A robot's gripper for overhead lines closes a bronze jaw by this screw, which a servo turns with up to 25 N m at stall, outdoors and without upkeep. Heights are from the top face of the tool's shank: the drive is a hexagon socket of 10 mm across flats, from 132 to 152 mm below; two 12 mm bushes lie from 123.5 to 111.5 and from 17.75 to 5.75 mm below; a thrust washer's underside is 1.5 mm below; a block with a 16 mm bore fills the first 25.4 mm above; and over it the jaw, with an M12 thread 44 mm long, travels with its foot from 25.4 to 61 mm. Gripping pushes the screw down on to the upper bush's 20 mm flange, driving the jaw back on to the block pulls it up against the washer, and 50 are made a year.

At stall the thread can push or pull with about 25 / (0.2 x 0.012) = 10 kN. The weakest section is the 9.4 mm relief below the thread: 153 MPa in shear and 150 along the axis, together about 305 MPa. Soft free-cutting stainless would yield, so I use 17-4PH, bought aged to H1150 with a yield of 725 MPa. It can be turned in that state and needs no later heat treatment.

The journal is 11.96 mm all along, to run in both bushes. A collar 20 mm across and 4 mm thick turns between the upper bush's flange and the washer with 0.25 mm of play, and takes the thrust both ways. The lower end is milled to a hexagon of 9.9 mm that enters the drive by 12.5 mm and slides in freely when the tool is coupled.

The M12 thread ends 72 mm up. With the jaw fully closed about 10 mm of full thread are still engaged, the least in its travel.

The relief runs from 24.4 to 30.05 mm up, and so starts 1 mm below the top of the block. This lets the jaw come all the way back: if the relief started at 25.9 mm, the jaw's thread would jam on the end of the 11.96 mm journal 0.5 mm before its foot reached the block.

The model, in FreeCAD:

```python
"""Jaw screw, upright as in the brief; the top face of the tool's shank lies at z = 100."""

import math

import FreeCAD as App
import Part
from FreeCAD import Vector

SLIP = 0.04
DRIVE_HEX = 10
SHANK_TOP = 100
SPINDLE_D = 12
SPINDLE_COLLAR = (20, 4)
SPINDLE_HEX = (-44.5, -25)
SCREW_TOP = SHANK_TOP + 72
THRUST_WASHER_T = 1.5
BAR_H = 25.4
BAR_TOP = SHANK_TOP + BAR_H


def turn(section):
    """Revolves an (r, z) section about z; its seam lies at +y."""
    points = [Vector(0, r, z) for r, z in section]
    face = Part.Face(Part.makePolygon(points + points[:1]))
    return face.revolve(Vector(0, 0, 0), Vector(0, 0, 1), 360)


def make_turned(section, grooves=()):
    """A turned piece; grooves are (diameter, z0, z1)."""
    piece = turn(section)
    for d, z0, z1 in grooves:
        ring = Part.makeCylinder(d / 2 + 40, z1 - z0, Vector(0, 0, z0))
        ring = ring.cut(Part.makeCylinder(d / 2, z1 - z0, Vector(0, 0, z0)))
        piece = piece.cut(ring)
    return piece


THRUST_Z = SHANK_TOP - THRUST_WASHER_T - 0.2  # the top of the spindle's collar, which turns between the washer and a bush's flange
JOURNAL = SPINDLE_D - SLIP


def spindle_profile(top, d):
    """The (r, z) outline of the spindle, with a 1 mm chamfer at the foot and 1.2 mm at the top."""
    collar, thick = SPINDLE_COLLAR
    foot = SPINDLE_HEX[0]
    return [
        (0, foot),
        (JOURNAL / 2 - 1, foot),
        (JOURNAL / 2, foot + 1),
        (JOURNAL / 2, THRUST_Z - thick),
        (collar / 2, THRUST_Z - thick),
        (collar / 2, THRUST_Z),
        (d / 2, THRUST_Z),
        (d / 2, top - 1.2),
        (d / 2 - 1.2, top),
        (0, top),
    ]


JAW_SCREW = spindle_profile(SCREW_TOP, JOURNAL)
JAW_SCREW_RELIEF = [(SPINDLE_D - 2.6, BAR_TOP - 1, BAR_TOP + 4.65)]  # from below the block's top, so that the jaw's thread stays clear of the journal

spindle = make_turned(JAW_SCREW, JAW_SCREW_RELIEF)

# drive hex at the foot, with corners on the x axis
hex_length = SPINDLE_HEX[1] - SPINDLE_HEX[0]
hex_radius = (DRIVE_HEX / 2 - 0.05) / math.cos(math.radians(30))
corners = [
    Vector(
        hex_radius * math.cos(math.radians(60 * k)),
        hex_radius * math.sin(math.radians(60 * k)),
        SPINDLE_HEX[0],
    )
    for k in range(6)
]
hexagon = Part.Face(Part.makePolygon(corners + corners[:1])).extrude(Vector(0, 0, hex_length))
sleeve = Part.makeCylinder(SPINDLE_D, hex_length, Vector(0, 0, SPINDLE_HEX[0])).cut(hexagon)

result = spindle.cut(sleeve)
Part.show(result)
```
